- Carries one front corner of a small motorised bridge along an acetal rack. It transmits no drive.
- Rack: module 1.5, 20° pressure angle, 12 mm wide.
- Axle: fixed steel journal, 5.96 mm diameter, 11.25 mm above the tooth tips. It is 7.7 mm long between an aluminium wall and a 10 mm head.
- The wall is the floor of a round pocket, 30 mm in diameter, concentric with the axle.
- Load: allow 20 N down. Travel speed: 36 mm/s.
- No oil or grease, as samples stand below.
- 300 a year.

A plain roller would dip about 0.13 mm into every gap between the tooth tips, so the wheel has teeth and rolls in mesh. The axle height gives a pitch radius of 11.25 + 1.5 = 12.75 mm, which is 17 teeth of module 1.5. The tip diameter of 28.5 mm clears the 30 mm pocket.

Brass C360 turns and hobs cleanly, and runs dry on both acetal and steel. The 6 mm bore has 0.04 mm of play on the journal. Over the 7 mm width, 20 N gives 20/(6 x 7) = 0.48 MPa.

A boss, 8 mm in diameter and 0.4 mm high, touches the wall, so the toothed face does not rub. Wheel and boss take 7.4 of the 7.7 mm and leave 0.3 mm end play. The teeth are 0.08 mm thin for backlash, and both bore mouths are chamfered.

The part in build123d (millimetres):

```python
"""Idle wheel. Its axis is z; the teeth run from z = 0 up, and the boss below them meets the wall at z = -0.4."""

import math
from build123d import *

UP = (Align.CENTER, Align.CENTER, Align.MIN)
DOWN = (Align.CENTER, Align.CENTER, Align.MAX)
SIDES = (-1, 1)  # the two flanks of a tooth
LEAD_IN = 0.4  # at the mouth of each seat
MODULE = 1.5
WHEEL_TEETH = 17
WHEEL_W = 7
WHEEL_BOSS = (8, 0.4)
HUB_L = 8
BACKLASH = 0.08
SHAFT_D = 6


def drill(points, way, d, depth, core=None, deeper=0):
    """Holes from points along way, in the open part; a blind thread has its core hole deeper."""
    with Locations(*[Plane(p, z_dir=way) for p in points]):
        Cylinder(d / 2, depth, align=UP, mode=Mode.SUBTRACT)
        if core:
            Cylinder(core / 2, depth + deeper, align=UP, mode=Mode.SUBTRACT)


def lead_in(points, way, d):
    """Chamfers the mouths of bores that go from points along way."""
    with Locations(*[Plane(p, z_dir=way) for p in points]):
        Cone(d / 2 + LEAD_IN, d / 2 - LEAD_IN, 2 * LEAD_IN, align=UP, mode=Mode.SUBTRACT)


def gear_outline(module, teeth):
    """Involute teeth of 20 degrees, the first on +x."""
    pitch, angle = module * teeth / 2, math.radians(20)
    base, tip, root = pitch * math.cos(angle), pitch + module, pitch - 1.25 * module
    involute = lambda r: math.tan(math.acos(base / r)) - math.acos(base / r)
    half = lambda r: (math.pi * module - 2 * BACKLASH) / (4 * pitch) + involute(pitch) - involute(max(r, base))
    polar = lambda r, a: (r * math.cos(a), r * math.sin(a))
    start, step, foot = root + 0.45 * module, 2 * math.pi / teeth, 0.38 * module / root
    flank = [(r, half(r)) for r in (start, pitch, tip)]
    fillet_arc = [(root, half(start) + foot), (root + 0.14 * module, half(start) + 0.35 * foot), flank[0]]
    tooth = [[(r, s * t) for r, t in arc] for arc in (flank, fillet_arc) for s in SIDES]
    tooth += [[(tip, s * half(tip)) for s in (-1, 0, 1)], [(root, t) for t in (fillet_arc[0][1], step / 2, step - fillet_arc[0][1])]]
    return Face(Wire([Edge.make_three_point_arc(*[polar(r, k * step + t) for r, t in arc]) for k in range(teeth) for arc in tooth]))


module = MODULE
teeth = WHEEL_TEETH
width = WHEEL_W
bore = SHAFT_D
hub = None
boss = WHEEL_BOSS

outline = gear_outline(module, teeth)
with BuildPart() as wheel:
    extrude(outline, amount=width, dir=(0, 0, 1))
    if hub:
        Cylinder(hub[0] / 2, width + hub[1], align=UP)
        drill([(0, 0, width + hub[1] / 2)], (1, 0, 0), 3, hub[0])
    if boss:
        Cylinder(boss[0] / 2, boss[1], align=DOWN)
    Cylinder(bore / 2, 4 * width + 2 * HUB_L, mode=Mode.SUBTRACT)
    lead_in([(0, 0, width + (hub[1] if hub else 0))], (0, 0, -1), bore)
    lead_in([(0, 0, -boss[1] if boss else 0)], (0, 0, 1), bore)

result = wheel.part
```
